One shaft on each side carries a tracked robot's sprocket and turns it from a hollow gear motor. Distances run outward from the vehicle's middle plane.

- Motor bore 35, from 115 to 176, with a 10 mm keyway; the key is 45 long.
- Two taper roller bearings, 45 × 75 × 20, start at 191 and 273. An M45 × 1.5 lock nut, 10 thick, sets them from the inner end.
- Lip seal for a 55 mm shaft, from 295 to 305.
- Sprocket hub: its face at 327, with a 40 mm recess 5 deep and twelve M6 screws on a 78 circle.
- The track runs at 282.
- Peak torque 360 N m; track load on the sprocket about 4 kN.
- Mud and water outside. 80 a year.

Torque, not bending, sizes this shaft. The track runs at 282 and the outer bearing's middle is at 283, so the 4 kN goes almost straight into that bearing.

The thinnest place is the 35 mm end, where a key seat 5 deep leaves a core of about 30. There 16 × 360,000 / (π × 30³) gives 68 MPa, comfortable for 42CrMo4, which also stands the key's pressure.

From there the seats step up toward the outside: 45 for both bearings, 55 under the seal, then a flange 96 across and 14 thick. The bearings and nut therefore all go on from the inner end. A relief groove ends the nut's thread. The flange is part of the shaft, so there is no second key in the mud; twelve M6 threads pass through it, and a 39.96 spigot centres the hub. It is turned between chuck and tailstock, milled for the key, tapped, ground under the seal and blackened. The grinding is a straight plunge, to Ra 0.2 to 0.8 µm: turning leaves a fine spiral, which would lead grease out or muddy water in past the lip.

CAD program (CadQuery, mm):

```python
"""Drive shaft."""

import cadquery as cq

DRIVE_BEARINGS = (191, 273)
DRIVE_KEY = (124, 169)
SHAFT_FLANGE = (313, 327)


def drive_shaft_blank():
    low, high = DRIVE_BEARINGS
    bottom, top = SHAFT_FLANGE
    profile = [
        (0, 120),
        (34.97 / 2 - 1, 120), (34.97 / 2, 121),
        (34.97 / 2, 178),
        (45 / 2 - 1, 178), (45 / 2, 179),
        (45 / 2, low + 0.5), (42.5 / 2, low + 0.5), (42.5 / 2, low + 4.5), (45 / 2, low + 4.5),
        (45 / 2, high + 20),
        (55 / 2 - 1, high + 20), (55 / 2, high + 21),
        (55 / 2, bottom),
        (96 / 2 - 0.5, bottom), (96 / 2, bottom + 0.5),
        (96 / 2, top - 0.5), (96 / 2 - 0.5, top),
        (39.96 / 2, top),
        (39.96 / 2, 331 - 0.5), (39.96 / 2 - 0.5, 331),
        (0, 331),
    ]
    return cq.Workplane("XZ").polyline(profile).close().revolve(360, (0, 0, 0), (0, 1, 0))


def key_seat(d, width, depth, low, high):
    """DIN 6885 A seat on the +x side of a shaft along z."""
    return (
        cq.Workplane("YZ", origin=(d / 2 - depth, 0, (low + high) / 2))
        .slot2D(high - low, width, 90)
        .extrude(depth + 1)
    )


def make_drive_shaft():
    screw_holes = (
        cq.Workplane("XY", origin=(0, 0, SHAFT_FLANGE[0]))
        .polarArray(78 / 2, 15, 360, 12)
        .circle(6 / 2)
        .extrude(SHAFT_FLANGE[1] - SHAFT_FLANGE[0])
    )
    return drive_shaft_blank().cut(key_seat(35, 10, 5, *DRIVE_KEY)).cut(screw_holes)


result = make_drive_shaft()
```
